This is the top half of a drone's pod, over the electronics. In mm: x from the centre plane, y aft from the wing's leading edge, z from the ground.
- Runs from y −1012 to 780 above the lower half's edge at z 490. At y −1000, −400 and 780 it is 280, 304 and 194 wide, its crown at 634, 659 and 595.
- Three flush lids, each 1 thick on 1 of squeezed foam: y −650 to −345, 184 wide, R40; −315 to 40, 196, R40; 100 to 256, 156, R30. Their fasteners, up to Ø3.2, lie 6 inside the sides, at y −610, −497, −385; −275, −137, 0; 130, 226.
- Through both flanks, at y/z: tubes Ø42 90/582, Ø18 255/560, Ø8 135/592; leads Ø24 170/553.
- Left flank: breather Ø26 at −265/556; its cover's screws at y −390, −208, z 540, 572.
- Aerial lead Ø12 at y 395.
- 60 a year.

A curved cover almost 1.8 m long, needed 60 times a year, suits sheet formed over a single raised tool. I use polycarbonate with a 1.0 mm wall.

The lids must lie flush, so the sheet steps down 2 mm round each of them: 1 mm for the lid and 1 mm for the squeezed foam. The step is a ramp 5 mm long, which the sheet can follow, and its foot stands 1.5 mm clear of the lid. Each opening is routed 17 mm inside the lid's outline. That leaves a ledge wide enough for the fasteners, 6 mm in, with the foam inside them.

The fastener holes are 3.4 mm. The holes for the wing tubes are 0.2 mm larger than the tubes, for a bonded fit. All holes are cut after forming, in a jig, because both flanks must line up on the same tubes. The lower edge stops 0.08 mm short of the seam plane, which is half the bond line.

CAD program (build123d, mm):

```python
"""Upper shell."""

from bisect import bisect
from functools import cache
from build123d import *

BOND = 0.2
RIM = 0.08
POD = [
    (-1350, 66, 496, 58, 495, 61, 484),
    (-1300, 84, 531, 68, 521, 71, 432),
    (-1245, 101, 561, 78, 547, 86, 386),
    (-1175, 118, 590, 87, 572, 104, 344),
    (-1120, 127, 607, 93, 587, 110, 338),
    (-1000, 140, 632, 102, 608, 115, 335),
    (-700, 150, 658, 111, 629, 119, 331),
    (-400, 152, 657, 114, 633, 119, 334),
    (0, 150, 637, 116, 620, 116, 351),
    (200, 146, 627, 115, 613, 112, 370),
    (350, 141, 620, 111, 606, 106, 387),
    (540, 132, 613, 104, 598, 97, 402),
    (700, 117, 606, 93, 590, 85, 414),
    (780, 97, 594, 77, 578, 70, 430),
    (825, 76, 578, 60, 565, 54, 447),
    (855, 54, 561, 42, 551, 39, 469),
]
POD_STATIONS = [-1342, -1332, *range(-1320, -1110, 15), -1105, -1075, -1040, *range(-1000, 700, 50), 700, 730, 756, 780, 800, 816, 830, 843, 855]
SEAM_Z, NOSE_Y, FIREWALL_Y, POD_END_Y = 490, POD[0][0], 780, POD[-1][0]
SHELL = 1.0
HATCHES = FRONT_HATCH, REAR_HATCH, AVIONICS_HATCH = (-650, -345, 92, 40), (-315, 40, 98, 40), (100, 256, 78, 30)  # over the boards, the bay where the packs are loaded, and the autopilot: from, to, half width, corner radius
GASKET_FITTED = 1
LEDGE, JOGGLE, RAMP, HATCH_PLAY, SCREW_IN = 17, SHELL + GASKET_FITTED, 5, 1.5, 6
HATCH_SCREWS = [(x * (hatch[2] - SCREW_IN), y) for hatch, ys in zip(HATCHES, ((-610, -497, -385), (-275, -137, 0), (130, 226))) for y in ys for x in (1, -1)]
COVER_Y = -1012
VENT_COVER, BAY_VENT = (-400, -200, 532, 580), (-265, 556, 26)  # on the left flank: from, to, bottom, top; the battery bay's breather under it: y, z, diameter
DOME_Y = 395
WING = [(190, 0, 500, 112), (721.5, 0, 450, 91), (2020, 0, 200, 32)]
ROOT_X, BREAK_X, TIP_X = (row[0] for row in WING)
WING_Z = 554
DIHEDRAL = 1.3
INCIDENCE = 3
SEAM = 0.3
SPAR_Y = 90
SPAR_Z = 582
SLEEVE_D = 42
ROD_Y = 255
ROD_Z = 560
ROD_SLEEVE_D = 18
DRAW_Y = 135
DRAW_Z = 592
DRAW_TUBE_D = 8
CONDUIT_Y = 170
CONDUIT_Z = 4
UP = (0, 0, 1)


def pin(at, way, d, length):
    return Solid.make_cylinder(d / 2, length, Plane(at, z_dir=way))


def rounded(plane, width, height, radius, depth):
    """A rounded rectangle on the plane, drawn out along the plane's normal."""
    face = Face.make_rect(width, height, plane)
    return Solid.extrude(face.fillet_2d(radius, face.vertices()), plane.z_dir * depth)


def level(x, y, z):
    return Plane((x, y, z))


def cut(*shapes):
    add(list(shapes), mode=Mode.SUBTRACT)


def blend(rows, at):
    """The row at this station, on curves that pass through the given rows and never overshoot them."""
    steps = [b[0] - a[0] for a, b in zip(rows, rows[1:])]
    rates = [[(v - u) / h for u, v in zip(a, b)] for a, b, h in zip(rows, rows[1:], steps)]
    slopes = [rates[0], *([3 * (g + h) / ((2 * h + g) / p + (h + 2 * g) / q) if p * q > 0 else 0 for p, q in zip(a, b)] for a, b, g, h in zip(rates, rates[1:], steps, steps[1:])), rates[-1]]
    k = min(max(bisect([r[0] for r in rows], at) - 1, 0), len(steps) - 1)
    h, t = steps[k], (at - rows[k][0]) / steps[k]
    return [(1 + 2 * t) * (1 - t) ** 2 * a + t * (1 - t) ** 2 * h * p + t * t * (3 - 2 * t) * b + t * t * (t - 1) * h * q for a, b, p, q in zip(rows[k], rows[k + 1], slopes[k], slopes[k + 1])]


def stations(start, end, step):
    count = max(round((end - start) / step), 3)
    return [start + (end - start) * k / count for k in range(count + 1)]


def pod_arch(y, side, inset=0.0, rim=0.0):
    """Five edges over the upper (side 1) or lower (side -1) half of the pod at y, from +x to -x, inset inside its skin and ending rim short of the seam."""
    _, wide, crown, chine_x, chine_z, belly, keel = blend(POD, y)
    if side > 0:
        corner, middle, up, across = (chine_x, chine_z - SEAM_Z), 2 * crown - chine_z - SEAM_Z, 0.16, 0.07
    else:
        corner, middle, up, across = (belly, (SEAM_Z - keel) * 0.975), (SEAM_Z - keel) * 1.025, 0.36, 0.24
    cage = [Vector(wide, 0), Vector(wide - 0.24 * (wide - corner[0]), 0.55 * corner[1]), Vector(*corner), Vector(0, middle)]
    ways = [(b - a).normalized() for a, b in zip(cage, cage[1:])]
    inward = [Vector(-w.Y, w.X) for w in ways]
    foot = Vector(wide - inset, rim)
    bulge, knee = (cage[k + 1] + (inward[k] + inward[k + 1]) * (inset / (1 + inward[k].dot(inward[k + 1]))) for k in (0, 1))
    peak = Vector(0, middle + inset / inward[2].Y)
    below, above = cage[2] + (cage[1] - cage[2]) * up + inward[1] * inset, cage[2] + (cage[3] - cage[2]) * across + inward[2] * inset
    half = [foot, bulge, below, knee, above]
    points = [Vector(p.X, y, SEAM_Z + side * p.Y) for p in (*half, peak, *(Vector(-p.X, p.Y) for p in half[::-1]))]
    return [Edge.make_bezier(*points[k:k + 3]) for k in range(0, 10, 2)]


def pod_stations(start, end):
    return [start, *(y for y in POD_STATIONS if start + 6 < y < end - 6), end]


@cache
def pod_sheet(side, start, end, outer=0.0, inner=SHELL):
    """The upper or lower half of the pod's skin, between two insets."""
    sections = []
    for y in pod_stations(start, end):
        a, b = pod_arch(y, side, outer, RIM), pod_arch(y, side, inner, RIM)
        sections.append(Wire([Edge.make_line(b[0] @ 0, a[0] @ 0), *a, Edge.make_line(a[-1] @ 1, b[-1] @ 1), *b[::-1]]))
    return Solid.make_loft(sections)


def pod_point(x, y, side, inset=0.0):
    """The point of the deck (side 1) or the belly (side -1) at x, y."""
    hits = (edge.intersect(Plane.YZ.offset(x)) for edge in pod_arch(y, side, inset)[1:4])
    return next(filter(None, hits)).vertex().center()


def pod_spot(x, y, side):
    """The plane that touches the pod there; its normal points out of the pod."""
    at = pod_point(x, y, side)
    way = -pod_arch(y, side)[2].tangent_at(at)
    return Plane(at, way, way.cross(pod_point(x, y + 2, side) - pod_point(x, y - 2, side)) * side)


def flank_point(y, z, inset=0.0):
    """The point of the pod's left flank at y, z."""
    flank = pod_arch(y, 1 if z > SEAM_Z else -1, inset)[0]
    return flank @ 0 if z == SEAM_Z else flank.intersect(Plane.XY.offset(z)).vertex().center()


def flank_spot(side, y, z):
    """The plane that touches the left (side 1) or right flank there; its normal points out of the pod, its y along it."""
    at, up, aft = (Vector(side * p.X, p.Y, p.Z) for p in (flank_point(y, z), flank_point(y, z + 1) - flank_point(y, z - 1), flank_point(y + 2, z) - flank_point(y - 2, z)))
    return Plane(at, up, aft.cross(up) * side)


def hatch_plan(hatch, grow):
    start, end, half, radius = hatch
    return rounded(level(0, (start + end) / 2, 600), 2 * (half + grow), end - start + 2 * grow, radius + grow, 80)


def curve(points):
    return Edge.make_spline([Vector(p) for p in points], parameters=list(range(len(points))))


def wing_place(side):
    """Where the left (side 1) or right (side -1) wing's own coordinates lie."""
    return Pos(0, 0, WING_Z) * Rot(0, -side * DIHEDRAL, 0) * Rot(-INCIDENCE, 0, 0)


def root_holes():
    """Where the tubes and the wing leads pass the pod's side: y, z, diameter."""
    lead = (wing_place(1) * Pos(ROOT_X, CONDUIT_Y, CONDUIT_Z)).position
    return [(SPAR_Y, SPAR_Z, SLEEVE_D + BOND), (ROD_Y, ROD_Z, ROD_SLEEVE_D + BOND), (DRAW_Y, DRAW_Z, DRAW_TUBE_D + BOND), (CONDUIT_Y, round(lead.Z), 24)]


def deck(hatch, outer, inner):
    """A layer of the deck round a hatch, between two insets."""
    return pod_sheet(1, hatch[0] - 50, hatch[1] + 60, outer, inner)


def joggle(hatch, inset, top):
    """The room over the sunk ledge that a hatch lies on, from its face, JOGGLE below this inset, up to the inset top. Its rim is a gentle ramp."""
    def rim(grow, z=None, depth=0):
        edges = hatch_plan(hatch, grow).faces().sort_by(Axis.Z)[0].outer_wire().order_edges()
        runs = [[edge @ t for t in stations(0, 1, max(50 / edge.length, 0.07) / 2)] for edge in edges]
        return Wire([curve([(p.X, p.Y, z or pod_point(p.X, p.Y, 1, depth).Z) for p in run]) for run in runs])

    low, high = HATCH_PLAY - RAMP, HATCH_PLAY + 2 * RAMP
    funnel = Solid.make_loft([rim(low, 600), rim(low, depth=inset + 2 * JOGGLE), rim(high, depth=inset - JOGGLE), rim(high, 690)], ruled=True)
    return deck(hatch, top, inset + JOGGLE) & funnel


def hatch_seats(start=NOSE_Y, end=POD_END_Y):
    return [pod_spot(x, y, 1) for x, y in HATCH_SCREWS if start < y < end]


def vent_seats():
    """On the face of the vent cover."""
    start, end, bottom, top = VENT_COVER
    return [flank_spot(1, y, z).offset(JOGGLE) for y in (start + 10, end - 8) for z in (bottom + 8, top - 8)]


def bay_vent(grow):
    y, z, d = BAY_VENT
    return pin((100, y, z), (1, 0, 0), d + 2 * grow, 70)


def hatch_holes(seats):
    return [pin(seat.origin + seat.z_dir * 4, -seat.z_dir, 3.4, 10) for seat in seats]


with BuildPart() as shell:
    add(pod_sheet(1, COVER_Y + SEAM, FIREWALL_Y))
    for hatch in HATCHES:
        add(joggle(hatch, SHELL, SHELL / 2))
        cut(joggle(hatch, 0, -SHELL / 2))
    cut(*(hatch_plan(hatch, -LEDGE) for hatch in HATCHES), *hatch_holes(hatch_seats() + vent_seats()), pin((0, DOME_Y, 590), UP, 12, 60), bay_vent(0))
    cut(*(pin((-170, y, z), (1, 0, 0), d, 340) for y, z, d in root_holes()))

result = shell.part
```
